A serving robot's arms bolt to the two ends of a steel crossbeam. This part forms each end.
- Beam: square tube, 30 x 30 x 2 mm, mild steel.
- Datum: the shoulder's axis, which is the beam's centre line. The mating face stands 180 mm from the robot's middle and square to the axis.
- The arm ends in a disc 8 mm thick. It has two 9 mm holes 23 mm above and below the axis, for M8 x 20 screws driven from the arm's side. Two 6.05 mm holes lie 23 mm in front and behind, for 6 x 16 mm dowels that stand 6 mm out of the beam's end.
- Sensor leads pass along the axis and need a 15 mm way.
- Load: 93 N m about the axis, and 180 N down at 99 mm outside the face.
- Both arms carry one pan between them, so each hand, 400 mm ahead, may be at most 2 mm off.
- Yearly need: 400.

The arms must line up although the beam is welded, and welds pull. So the flange is laser-cut from S235 and welded on first. Only then is its face milled, its screw holes tapped and its dowel holes reamed. Both shoulders then share one axis.

Finished thickness is 11.5 mm. A 16 mm dowel that stands out 6 mm sits 10 mm deep, with 1.5 mm of the hole left behind it. The M8 thread gets 11.5 mm, about 1.4 diameters.

The dowels take the torque: 93 / 0.046 = 2,020 N each. On 6 x 10 mm of hole wall that is 34 MPa. Their holes are 5.98 mm, a press fit.

At 70 mm across, 8 mm of metal remains outside the M8 threads. Those threads start 4 mm outside the beam's flat sides, which leaves room for the weld. An 18 mm bore passes the leads.

The model, in FreeCAD:

```python
"""Beam flange. Its back, which is welded to the beam, lies on z = 0 and its mating face on z = 11.5; z is the shoulder's axis, x runs fore and aft, and y is up."""

import FreeCAD as App
import Part
from FreeCAD import Vector

LEFT, RIGHT = 1, -1  # here only the two signs
SIDES = (LEFT, RIGHT)
shoulder_bolt_r = 23
beam_flange_d, beam_flange_t, loom_d = 70, 11.5, 18  # the flanges are faced once all welding is done
shoulder_bolt_at = [(0, s * shoulder_bolt_r) for s in SIDES]
shoulder_dowel_at = [(s * shoulder_bolt_r, 0) for s in SIDES]
dowel_press_d = 5.98
thickness = beam_flange_t

flange = Part.makeCylinder(beam_flange_d / 2, thickness)
holes = [Part.makeCylinder(loom_d / 2, thickness)]
for x, y in shoulder_bolt_at:
    holes.append(Part.makeCylinder(4, thickness, Vector(x, y, 0)))
for x, y in shoulder_dowel_at:
    holes.append(Part.makeCylinder(dowel_press_d / 2, thickness, Vector(x, y, 0)))
flange = flange.cut(holes)

result = flange
Part.show(result)
```
